An upright member on each side of a 1,000 kg warehouse robot's welded steel chassis carries the inner end of a suspension pivot. We need 600 a year. Positions are x forward from the robot's centre and z above the ground.

- Stands on the floor plate, whose top is at z = 35.
- Pivot pin, 20 mm, at x = 200, z = 90. It pushes up with as much as 5.5 kN and must line up with a second support 86 mm further out.
- A cross rib meets the inner face at x = 260 to 268, up to z = 92, and takes the pivot's twist.
- Two ties meet the outer face at x = 178 to 186 and 234 to 242, up to z = 65.
- A bridge over the gearmotor lies against the outer face, held by M8 screws from outside at (70, 160) and (90, 144).
- Keep clear: x below 50 (gearmotor), x above 315 (caster guard), z above 175 (shell).

The main loads lie in one plane, so this is a flat plate: 8 mm S355, laser-cut and welded along its foot. The pin presses on 20 x 8 mm, which at 5.5 kN is 34 MPa.

The outline follows what it has to reach. At the rear its top is at z = 172 to take the bridge's screws, which get threads through the full 8 mm. From there the top slopes down to 82 at x = 300. At x = 268 it is still at 97, so the cross rib is welded over its whole height and the twist has a full-depth joint. Above the pin the slope leaves about 25 mm of steel.

Welding would pull a finished bore out of line with the outer support. I have the laser cut it 4 mm small. After welding, both supports are bored in line to 19.7 mm, which brings the holes true, and then reamed to 20 mm in one pass. The bridge's threads are also cut then.

The model, in CadQuery:

```python
"""Front beam, lying flat: x is the robot's x, y is the height above the ground, and z is the plate's thickness."""

import cadquery as cq

AXLE_Z = 90
FLOOR_Z, FLOOR_T = 30, 5
FLOOR_TOP = FLOOR_Z + FLOOR_T
RIB_X = 260
RIB_TOP = 92
BEAM_T = 8
BEAM_X = 56
BEAM_TOP = 172
BRIDGE_BOLTS = [(70, 160), (90, 144)]  # driven from outside, past the wheel
PIVOT_X = 200
PIN_D = 20


def figure(*points):
    """A plate through (x, y) corners; a third number rounds that corner."""
    plate = cq.Workplane("XY").polyline([p[:2] for p in points]).close().extrude(BEAM_T)
    for x, y, r in (p for p in points if len(p) == 3):
        plate = plate.edges(cq.selectors.NearestToPointSelector((x, y, BEAM_T / 2))).fillet(r)
    return plate


result = (
    figure(
        (BEAM_X, FLOOR_TOP),
        (RIB_X + 40, FLOOR_TOP),
        (RIB_X + 40, RIB_TOP - 10, 5),
        (110, BEAM_TOP, 20),
        (BEAM_X, BEAM_TOP, 5),
    )
    .faces(">Z")
    .workplane(origin=(0, 0, 0))
    .pushPoints(BRIDGE_BOLTS)
    .hole(8)
    .faces(">Z")
    .workplane(origin=(0, 0, 0))
    .pushPoints([(PIVOT_X, AXLE_Z)])
    .hole(PIN_D)
)
```
